The saddle moves a welding torch and its wire feeder up and down on the head of a manipulator.

Datum: the middle of its four guide blocks, x across, to the left as seen from the front, z up.

- Behind: blocks centred at (±70, ±110), each with four M4 threads at ±13 both ways; a drive nut's housing with M5 threads at (±22, ±12); a limit striker with an M8 thread at (40, 40).
- In front, above z = -25: a flat-backed feeder box that lies on the saddle, with holes for M6 at x ±45, z 10 and 170.
- In front, below: two torch clamps, 90 × 40 mm, centred at (-45, -200) and (-45, -370). Each has holes for two M8, 35 mm either side and 10 mm below its centre.
- The torch weighs 20 kg; its axis is 32 mm in front.
- The drive gives 700 N for everything that moves, so weight counts.
- The saddle runs between the head's walls, which stand 214 mm apart and reach 2 mm past the blocks' front faces. The drive motor's bracket, above the saddle and behind the feeder box, reaches 10 mm past them.
- Spatter falls nearby. 20 a year.

Weight and a flat front decide this part. It is a single plate of 6061-T6, 200 × 595 × 15 mm, at about 4.8 kg. The same plate in steel would weigh 14 kg and use up 90 N more of the drive's 700 N.

It is laser-cut with 10 mm corners, then drilled in a jig. It reaches from z = -400, just under the lower clamp, to 195, just over the box's upper screws.

The feeder box lies over many of the rear fixings, so the screws for blocks, nut and striker are all counterbored. The deepest counterbore, for the striker's M8, goes 9 mm down. In 15 mm that leaves 6 mm under the head. It also carries the box 5 mm clear of the motor's bracket, and the width leaves 7 mm to each of the head's walls.

The same thickness gives the clamps' M8 threads nearly two diameters of hold in aluminium. The torch's weight bends the plate with only 196 N × 40 mm = 8 N m, about 1 MPa, so strength asks for nothing more.

CAD program (build123d, mm):

```python
"""Saddle."""

from types import SimpleNamespace as Sizes
from build123d import *

CLEAR = {3: 3.4, 4: 4.5, 5: 5.5, 6: 6.6, 8: 9, 10: 11, 12: 13.5, 16: 17.5, 20: 22}  # ISO 273
SINK_D = {4: 8, 5: 10, 6: 11, 8: 15, 10: 18, 12: 20, 16: 26}  # DIN 974; one mm deeper than the head


def corners(a, b, x=0, y=0):
    return [(x + i * a, y + j * b) for i in (-1, 1) for j in (-1, 1)]


SLIDE_RAIL = Sizes(w=15, h=15, m=4, sink=(7.5, 5.3), pitch=60, n=11, block=(61, 34), top=28, holes=corners(13, 13), pad=(25, 15), pads=1, shoulder=0)
SENSOR = (18, 36, 12)
BED_Y = 65
SLIDE_RAIL_X = 70
SLIDE_BLOCKS = corners(SLIDE_RAIL_X, 110)
SLIDE_NUT_SCREWS = corners(22, 12)
SADDLE_Y, SADDLE, SADDLE_Z = BED_Y + SLIDE_RAIL.pad[1] + SLIDE_RAIL.top, (200, 15), (-400, 195)
SLIDE_STRIKER = (40, 40, SADDLE_Y - BED_Y - SENSOR[2] - 2)
BOX_SCREWS = corners(45, 80, y=90)
LANCE_AT = (-45, 155)
LANCE_CLAMP_Z = (-200, -370)
LANCE_CLAMP_SCREWS = [(-35, -10), (35, -10)]
CUT = Mode.SUBTRACT
DOWN = (Align.CENTER, Align.CENTER, Align.MAX)
FACING = {"+Z": Rot(0, 0, 0), "-Z": Rot(180, 0, 0), "+X": Rot(0, 90, 0), "-X": Rot(0, -90, 0), "+Y": Rot(-90, 0, 0), "-Y": Rot(90, 0, 0)}


def on(way, level, points=((0, 0),)):
    """Seats on the face that looks that way at that level; points give the other two coordinates."""
    k = "XYZ".index(way[1])
    return [Pos(*p[:k], level, *p[k:]) * FACING[way] for p in points]


def block(x0, x1, y0, y1, z0, z1, mode=Mode.ADD):
    with Locations(((x0 + x1) / 2, (y0 + y1) / 2, (z0 + z1) / 2)):
        Box(abs(x1 - x0), abs(y1 - y0), abs(z1 - z0), mode=mode)


def drill(seats, d, depth):
    with Locations(*seats):
        Cylinder(d / 2, depth, align=DOWN, mode=CUT)


def counterbore(seats, m, through):
    drill(seats, CLEAR[m], through)
    drill(seats, SINK_D[m], m + 1)


SADDLE_BLOCK_SEATS = on("+Y", SADDLE[1], [(x + u, z + v) for x, z in SLIDE_BLOCKS for u, v in SLIDE_RAIL.holes])

w, t = SADDLE
with BuildPart() as p:
    block(-w / 2, w / 2, 0, t, *SADDLE_Z)
    fillet(p.edges().filter_by(Axis.Y), 10)
    counterbore(SADDLE_BLOCK_SEATS, 4, t)
    counterbore(on("+Y", t, SLIDE_NUT_SCREWS), 5, t)
    counterbore(on("+Y", t, [SLIDE_STRIKER[:2]]), 8, t)
    drill(on("+Y", t, BOX_SCREWS), 6, t)
    drill(on("+Y", t, [(LANCE_AT[0] + x, level + z) for x, z in LANCE_CLAMP_SCREWS for level in LANCE_CLAMP_Z]), 8, t)

result = p.part
```
